We need a holder for a stripped action camera on a drone, to be loaded and emptied without tools between takes. Volume is 50 a year.

The camera weighs 30 g and is 39 mm high and 9.3 mm thick. It must look 15 degrees up and goes in from the left. The front of its case has a window 15 to 30 mm above its foot, which ends about 10 mm right of the holder's middle. Its lens stands proud at the upper left; about 32 mm above the foot it reaches in to the middle. On its back, the socket and the button must stay free: one lies more than 4 mm to the left, 11 to 38 mm up, the other about 2.5 mm to the right, 30 mm up.

The holder stands on a flat platform. Two M2 screws come up through this, 3 mm to each side of the middle, and project 3 mm. Expect 5 g in flight, and crashes.

A sleeve that springs can hold the camera without loose parts. I print it in PA12 powder, lying on its side so that the layers run round the sleeve and its back wall can bend.

Inside, the sleeve is 39.5 mm high and 9.6 mm deep. A rib on the back wall stands 0.9 mm proud and leaves 8.7 mm, so the 9.3 mm camera bends it back by 0.6 mm and is pressed on the front wall. At 5 g the camera pulls with 0.03 × 49 = 1.5 N.

A barb on the front wall, 1 mm high and 10 mm long, drops into the case's window. Its ramp faces the entry and its square side holds the camera in. It ends at the sleeve's open right edge, where a fingernail can free the case.

The front wall is cut along the lens, which also stops the camera. Two cuts clear the back. The 5 mm foot takes two melted-in M2 inserts.

The model, in build123d:

```python
"""Camera holder. Origin: the middle of the foot's underside."""

from build123d import *

PLATE_TOP = 25
INSERT_D = 3
INSERT_HOLE_L = 3.8
LEAD_IN = 0.3  # at the inserts' holes
CAGE_H = 10
PLATFORM_T = 1.5
PLATFORM_UNDER = PLATE_TOP + CAGE_H
PLATFORM_TOP = PLATFORM_UNDER + PLATFORM_T
MOUNT_X, MOUNT_Y = 3, -31.7  # screws up through the platform into the holder, from the drone's middle
HOLDER_W, HOLDER_D, HOLDER_H, HOLDER_TILT = 20.4, 12, 43.5, 15
HOLDER_WALL, HOLDER_FLOOR, HOLDER_ROOF, HOLDER_EDGE = 1.2, 2.5, 1.5, 0.6
HOLDER_TOE_Y, HOLDER_TOE_Z = -44, 41.5
HOLDER_FOOT = (13, 7.4, 5)
PRESSER_AT, PRESSER, PRESSER_H, PRESSER_TAPER = (-3.4, 19), (12, 3.6), 0.9, 55  # the camera bends it back 0.6, with about 5 N
CATCH_UP, CATCH_L, CATCH_H, CATCH_LAND, CATCH_RAMP = 25, 10, 1, 1.5, 4  # a barb, square toward -x
LENS_CUT = [(3.5, 40.5), (0.8, 38.4), (0, 35), (1.4, 29.5), (3.4, 24.8), (6.6, 20.4), (10.2, 16)]  # across, up
BACK_CUT_X, BACK_CUT_FROM, BACK_CUT_TO = 3.4, 13, 40.5
BACK_WINDOW_AT, BACK_WINDOW = (-2.4, 32.5), (5.2, 8)
UP = (Align.CENTER, Align.CENTER, Align.MIN)
FLIP = Rot(180, 0, 0)
MOUNT_SCREWS = [(MOUNT_X, MOUNT_Y), (-MOUNT_X, MOUNT_Y)]

front = Plane((0, HOLDER_TOE_Y - MOUNT_Y, HOLDER_TOE_Z - PLATFORM_TOP), (1, 0, 0), Vector(0, -1, 0).rotate(Axis.X, -HOLDER_TILT))
side = HOLDER_W / 2
with BuildPart() as holder:
    with BuildSketch(front):
        Rectangle(HOLDER_W, HOLDER_H, align=(Align.CENTER, Align.MIN))
    extrude(amount=-HOLDER_D)
    fillet(holder.edges().filter_by(Axis.X), HOLDER_EDGE)
    Box(*HOLDER_FOOT, align=UP)
    with BuildSketch(front.offset(-HOLDER_WALL)):
        with Locations((0, HOLDER_FLOOR)):
            Rectangle(HOLDER_W, HOLDER_H - HOLDER_FLOOR - HOLDER_ROOF, align=(Align.CENTER, Align.MIN))
    extrude(amount=2 * HOLDER_WALL - HOLDER_D, mode=Mode.SUBTRACT)
    with BuildSketch(front.offset(HOLDER_WALL - HOLDER_D)):  # presses the camera on the front wall
        with Locations(PRESSER_AT):
            SlotOverall(*PRESSER)
    extrude(amount=PRESSER_H, taper=PRESSER_TAPER)
    with BuildSketch(Plane(front.from_local_coords((-side, CATCH_UP, -HOLDER_WALL)), (1, 0, 0), front.y_dir)):  # catch
        Polygon((0, 0), (CATCH_LAND + CATCH_RAMP, 0), (CATCH_LAND, CATCH_H), (0, CATCH_H), align=None)
    extrude(amount=CATCH_L / 2, both=True)
    with BuildSketch(front):  # clears the lens
        with BuildLine():
            Spline(*LENS_CUT)
            Polyline(LENS_CUT[-1], (side, LENS_CUT[0][1]), LENS_CUT[0])
        make_face()
    extrude(amount=-HOLDER_WALL, mode=Mode.SUBTRACT)
    with BuildSketch(front.offset(-HOLDER_D)):  # clears the camera's power socket and its button
        with Locations((BACK_CUT_X, BACK_CUT_FROM)):
            RectangleRounded(HOLDER_W, BACK_CUT_TO - BACK_CUT_FROM, HOLDER_EDGE, align=Align.MIN)
        with Locations(BACK_WINDOW_AT):
            RectangleRounded(*BACK_WINDOW, HOLDER_EDGE)
    extrude(amount=HOLDER_WALL, mode=Mode.SUBTRACT)
    with Locations([Pos(x, 0) * FLIP for x, _ in MOUNT_SCREWS]):
        CounterSinkHole(INSERT_D / 2, INSERT_D / 2 + LEAD_IN, INSERT_HOLE_L, 90)

result = holder.part
```
